- Closes the rear of the suction space under a pool cleaner and bears on the floor against the drive, which presses the tail down.
- Datum: hinge axis, 34 mm above the floor at work; y to the rear, z up, in the body's frame, which leans back 6°.
- Hinge: a 4 x 16 mm headed grooved pin through a 4.5 mm hole in each side wall. The walls are 211 mm apart inside and 3 mm thick there; their draft brings them to 209.7 mm apart under the stern, where the flap folds.
- The body's keel ends 4.9 mm in front of the axis at its height, and 5.3 mm at its lower edge, 23 mm below. Little water may pass between.
- Floor contact 21 mm behind the axis, measured along the floor.
- Must drop 10° and stop, and fold up 55° to rest against the stern. Folded, it must lie inside the tyres' circle: radius 105 mm, centre at y = -34.2, z = 68.
- Carries a steel bar, 12 x 200 mm, 181 g, at y = 48, z = -11.8. Ribs under the stern meet it when folded.
- Set down hard: 38 N at the floor contact.
- 20,000 a year; sun, chlorine, sand.

Floor contact and hinge set the shape: a blade runs down from the hinge to a rounded knee, then up and back as a sloping sole. The steel bar lies over the sole, 48 mm behind the hinge, or 46.5 mm along the floor. Under water it weighs 1.55 N, so it presses the knee down with 1.55 × 46.5 / 21 = 3.4 N before any suction acts.

Polypropylene is tough when the cleaner is dropped on it, and lets the hooks spring. It must be a UV-stabilised grade, for plain polypropylene turns brittle in the sun. It floats, but the bar far outweighs that. The flap is injection moulded with walls of about 3 mm.

An 8 mm bead round the hinge closes the gap to the keel to under 1 mm. It is cored from above, between cross webs. The pins are pressed into 3.9 mm bores at its ends and turn in the side walls.

Two hooks, 16 mm wide with 0.8 mm barbs, snap over the bar. Windows in the sole let the mould reach under the barbs. Four ribs meet the stern when the flap folds, and heels on the outer two meet the keel when it drops.

CAD program (CadQuery, mm):

```python
"""Rear flap. Suction and weight press its knee on the floor: it shuts the suction space and bears the drive's reaction. In a corner it folds inside the tyres' circle, so that the body can rear."""

from math import radians, tan
import cadquery as cq

TOOTH_DRAFT = 0.55
SHUT_OFF = 3
HALF_WIDTH = 108.5
SKIRT_BEAD = 8
SKIRT_HALF = 104.6
SKIRT_KNUCKLE = 17
GROOVED_PIN_D = 4
GROOVED_PIN_L = 16
GROOVED_PIN_X = HALF_WIDTH + 0.8
SKIRT_BLADE = [(-0.6, -1.1), (20, -33.3, 9), (61, -18.4, 1.2), (60.2, -15.4, 1.2), (21.3, -29.5, 6), (4.05, -2.2), (4, 0)]
SKIRT_RIB, SKIRT_RIB_X, SKIRT_RIB_TOP = 2.2, (34, 102.4), -5  # the ribs meet the stern when the flap has folded
SKIRT_HEEL = [(-3, -1.1), (-1.45, -22), (19, -29.1), (3, -2)]  # meets the keel when the flap has dropped
WEIGHT_D, WEIGHT_L, WEIGHT_AT = 12, 200, (48, -11.8)
HOOK_X, HOOK_WIDTH, HOOK_THICK, HOOK_BARB = 68, 16, 1.6, 0.8  # they snap over the weight


def outline(corners):
    """A sketch through the corners, rounded where they have a radius."""
    points = [corner[:2] for corner in corners]
    sketch = cq.Sketch().polygon([*points, points[0]])
    for u, v, r in (corner for corner in corners if len(corner) == 3):
        sketch = sketch.reset().vertices(cq.selectors.NearestToPointSelector((u, v, 0))).fillet(r)
    return sketch.reset()


def both_sides(side):
    """An outline from the corners of one side."""
    return [*side, *((-u, *rest) for u, *rest in reversed(side))]


def bar(corners, length=2 * SKIRT_HALF, at=(0, 0)):
    """An outline (y, z) about a transverse axis, drawn across the middle of the flap."""
    return cq.Workplane("YZ", origin=(-length / 2, *at)).placeSketch(outline(corners)).extrude(length)


def wedge(half, top, draft, foot=-32):
    """The room of a rib or hook: its half width at the top grows with the draft towards the foot."""
    half_foot = half + (top - foot) * tan(radians(draft))
    return (
        cq.Workplane("XZ", origin=(0, 90, 0))
        .polyline([(-half_foot, foot), (half_foot, foot), (half, top), (-half, top)])
        .close()
        .extrude(100)
    )


def hook_section():
    """One arm of a hook, from the weight's axis."""
    r = WEIGHT_D / 2
    tip = r - HOOK_BARB
    catch = (r**2 - tip**2) ** 0.5 + 0.1
    return [(r + 0.3, -r - 7), (r + 0.1, catch), (tip, catch), (tip, catch + 0.5), (r + 0.4, catch + 2.6), (r + HOOK_THICK, catch + 2.6), (r + HOOK_THICK + 0.6, -r - 7)]


(y, z), half = WEIGHT_AT, SKIRT_RIB / 2
flap = (
    cq.Workplane("YZ", origin=(-SKIRT_HALF, 0, 0))
    .circle(SKIRT_BEAD / 2)
    .extrude(2 * SKIRT_HALF)
    .union(bar(SKIRT_BLADE))
)

# ribs and heels
rib = bar([(2, -3), (4, SKIRT_RIB_TOP + 2), (10, SKIRT_RIB_TOP), (y + WEIGHT_D / 2 + 4.3, SKIRT_RIB_TOP, 4), (59.5, -17.3), (21, -29.8)])
for x in (side * x for side in (-1, 1) for x in SKIRT_RIB_X):
    flap = flap.union(rib.intersect(wedge(half, 0, TOOTH_DRAFT).translate((x, 0, 0))))
heel = bar(SKIRT_HEEL)
for x in (-SKIRT_RIB_X[1], SKIRT_RIB_X[1]):
    flap = flap.union(heel.intersect(wedge(half + 0.3, 0, -TOOTH_DRAFT).translate((x, 0, 0))))

# cradle of the weight
cradle = both_sides([(WEIGHT_D / 2 + 0.4, 20), (WEIGHT_D / 2 + 0.05, -WEIGHT_D / 2, WEIGHT_D / 2 - 0.2)])
flap = flap.cut(bar(cradle, WEIGHT_L + 1, WEIGHT_AT))

# The hooks' arms end in the sloping sole.
(y0, z0, _), (y1, z1, _) = SKIRT_BLADE[1:3]
over_sole = bar([(y0, z0 + 1), (y1, z1 + 1), (y1, 0), (y0, 0)])
# Openings in the sole, through which the barbs are moulded.
(u0, v0), (u1, v1) = hook_section()[:2]
window = bar(both_sides([(2 * u0 - u1, 2 * v0 - v1), (u1, v1)]), at=WEIGHT_AT)
for x in (-HOOK_X, HOOK_X):
    width = wedge(HOOK_WIDTH / 2, z + WEIGHT_D / 2, SHUT_OFF).translate((x, 0, 0))
    for side in (-1, 1):
        arm = bar([(side * u, v) for u, v in hook_section()], at=WEIGHT_AT)
        flap = flap.union(arm.intersect(width).intersect(over_sole))
    flap = flap.cut(window.intersect(width))

# Grooves core the bead, between cross webs.
pitch = 2 * (SKIRT_HALF - SKIRT_KNUCKLE + 1) / 5
groove = (
    cq.Workplane("YX", origin=(0, 0, SKIRT_BEAD / 2))
    .placeSketch(cq.Sketch().rect(4, pitch - 2).vertices().fillet(1.5))
    .extrude(SKIRT_BEAD / 2 + 1.5, taper=2)
)
for k in range(5):
    flap = flap.cut(groove.translate(((k - 2) * pitch, 0, 0)))

# bores for the grooved pins
bore_end = GROOVED_PIN_X - GROOVED_PIN_L - GROOVED_PIN_D / 2
bore = (
    cq.Workplane("YZ", origin=(bore_end, 0, 0))
    .circle((GROOVED_PIN_D - 0.1) / 2)
    .extrude(SKIRT_HALF + 1 - bore_end)
)
flap = flap.cut(bore).cut(bore.mirror("YZ"))

result = flap
```
